A robot arm bolted to a table gets its supply from below. Its base joint turns a full turn either way, and four thin wires have to twist along with it. This part holds the supply socket and gives the wires room.

- Above: the arm's base, with a 35.1 mm bore through an 8 mm floor that lies on the table. The part is bonded in, and mustn't stand above that floor.
- It passes down through a 37 mm hole in the 12 mm table.
- Socket: M20 x 1.5 thread, 9 mm long, screwed in from below, with a 28 mm flange. Its leads run upward.
- The wires need at least 100 mm of straight, smooth way above the socket.
- The socket's plug is pulled and turned by hand.
- Workshop air; 80 a year.

Twist is harmless if it is spread over enough length. Along 120 mm, one full turn of a wire 2 mm off the axis lengthens its path by less than 1%.

So the part is a deep cup, 138 mm long: 8 mm in the base and 130 below it. It is made from 35 mm 6061-T6 bar, whose bright surface serves as the outside and as the bonded seat. A 25 mm bore leaves a 5 mm wall and stops 10 mm short of the lower end. That floor is tapped M20 x 1.5 right through and takes the socket's full 9 mm of thread.

The bond covers π x 35 x 8 = 880 mm², so a straight 200 N tug on the plug loads it with 0.2 MPa. A sideways tug is far worse: about 150 mm below the bond, 200 N makes 30 N m, and 30,000 / (π x 17.5² x 8) gives some 4 MPa of shear. Epoxy on roughened, degreased aluminium stands 10 MPa or more, so the bond holds, but the seat must be prepared that way. The bore's upper edge has a 1 mm chamfer where the wires leave.

The part in CadQuery (millimetres):

```python
"""Socket well."""

import cadquery as cq

LEAD_IN = 0.5
WELL_D, WELL_BORE, WELL_L, SOCKET_D = 35, 25, 130, 20  # tube under each base that carries its socket


def make_well():
    """Hangs through the table and gives the wires length to twist."""
    return (
        cq.Workplane("XY", origin=(0, 0, -WELL_L))
        .circle(WELL_D / 2)
        .extrude(WELL_L + 8)
        .faces("<Z or >Z")
        .edges()
        .chamfer(LEAD_IN)
        .faces(">Z")
        .workplane()
        .cboreHole(SOCKET_D, WELL_BORE, WELL_L + 8 - 10)
        .faces(">Z")
        .edges(cq.selectors.RadiusNthSelector(0))
        .chamfer(1)
    )


result = make_well()
```
